- A wheel that brings torque into a two-piece gear, midway in a micro servo's train.
- Datum: its lower face, z 0.
- It is carried by a 12-tooth brass pinion, whose teeth are turned down to 3.63 mm where the wheel sits. The pinion enters from above and its full teeth begin at z 1.0. The joint must not slip.
- Driven by a 10-tooth pinion, module 0.3, 25 degrees, shift +0.15, at 6.3 mm. The housing can swell and add 0.04 mm to that distance.
- The ratio of this mesh is 3.2.
- Other wheels pass below z -0.35 and above z 1.4. The housing wall is at radius 5.26 mm.
- 43 N mm at stall, up to 960 rpm, greased.
- 200,000 a year.

A ratio of 3.2 on ten teeth means 32 teeth, 9.6 mm on the pitch circle. The profile shift is -0.15, the opposite of the pinion's, which keeps the centre distance at 6.3 mm. I lengthen the addendum to 1.1 modules so that the teeth still overlap when the housing swells. The tip circle becomes 10.17 mm, which still clears the wall by about 0.18 mm.

The face is 1.0 mm wide. At stall the tooth force is 43 / 4.8 = 9.0 N, or about 9.0 / (1.0 x 0.3 x 0.4) = 75 MPa. Brass C360 bears that easily and machines fast, so the blank is turned from bar and hobbed.

The bore is a plain 3.6 mm, 0.03 mm smaller than the pinion's seat. The pinion's twelve tooth tips bite into it, so the joint needs neither key nor solder. A small chamfer at the upper edge lets them start straight.

CAD program (build123d, mm):

```python
"""Free wheel."""

import math
from typing import NamedTuple
from build123d import *

class Gear(NamedTuple):
    module: float
    teeth: int
    shift: float
    pressure_angle: float = 25  # as on the mating pinion; the teeth are stouter at the root than with 20
    thinning: float = 0.012  # its share of the mesh's backlash, to which the bearings add their play
    addendum: float = 1.0
    dedendum: float = 1.25

    @property
    def pitch_d(self):
        return self.module * self.teeth

    @property
    def tip_d(self):
        return self.pitch_d + 2 * self.module * (self.addendum + self.shift)

    @property
    def root_d(self):
        return self.pitch_d - 2 * self.module * (self.dedendum - self.shift)


SHIFT = 0.15
LONG_ADDENDUM = 1.1  # it keeps the teeth in contact when the nylon case has swollen with damp
FREE_WHEEL = Gear(0.3, 32, -SHIFT, addendum=LONG_ADDENDUM)
FREE_PINION = Gear(0.3, 12, SHIFT)
COLLAR_H, TOOTH_BREAK = 0.1, 0.08  # thrust collars at the pinions' ends
SPINDLE_BORE = 1.5
PILOT_H = 0.25


class Cluster(NamedTuple):
    """A brass wheel, pressed onto the turned-down teeth of its pinion."""

    wheel: Gear
    pinion: Gear
    face: float  # the wheel's thickness
    length: float  # the pinion's, over its collars
    seat_d: float  # the wheel's bore
    bore: float
    pilot: float = 0.0  # the height of a cone under the lower collar

    @property
    def collar_d(self):
        return self.pinion.root_d - 2 * COLLAR_H


FREE = Cluster(FREE_WHEEL, FREE_PINION, face=1.0, length=3.5, seat_d=3.6, bore=SPINDLE_BORE, pilot=PILOT_H)


def level(z):
    return Plane.XY.offset(z)


def polar(radius, angle):
    return radius * math.cos(angle), radius * math.sin(angle)


def gear_outline(gear, plane=Plane.XY, root_r=0.0):
    """Involute teeth, the first of them on +x."""
    pressure = math.radians(gear.pressure_angle)
    base, tip, root = gear.pitch_d / 2 * math.cos(pressure), gear.tip_d / 2, gear.root_d / 2
    foot, pitch = max(base, root), 2 * math.pi / gear.teeth
    at_base = (math.pi / 2 + 2 * gear.shift * math.tan(pressure) - gear.thinning / gear.module) / gear.teeth + math.tan(pressure) - pressure

    def half_tooth(radius):
        roll = math.acos(min(base / radius, 1))
        return at_base - math.tan(roll) + roll

    with BuildLine(mode=Mode.PRIVATE) as tooth:
        for side in (-1, 1):
            ThreePointArc(*(polar(r, side * half_tooth(r)) for r in (foot, (foot + tip) / 2, tip)))
            if root < foot:
                Line(*(polar(r, side * half_tooth(foot)) for r in (root, foot)))
        ThreePointArc(*(polar(tip, k * half_tooth(tip)) for k in (-1, 0, 1)))
        ThreePointArc(*(polar(root, a) for a in (half_tooth(foot), pitch / 2, pitch - half_tooth(foot))))
    with BuildSketch(plane, mode=Mode.PRIVATE) as outline:
        make_face([edge.rotate(Axis.Z, 360 * k / gear.teeth) for k in range(gear.teeth) for edge in tooth.edges()])
        if root_r:
            fillet(outline.vertices().group_by(lambda corner: round(math.hypot(corner.X, corner.Y), 3))[0], root_r)
    return outline.sketch


cluster = FREE

with BuildPart() as wheel:
    extrude(gear_outline(cluster.wheel), cluster.face)
    with Locations(level(cluster.face)):
        CounterSinkHole(cluster.seat_d / 2, cluster.seat_d / 2 + TOOTH_BREAK, counter_sink_angle=90)

result = wheel.part
```
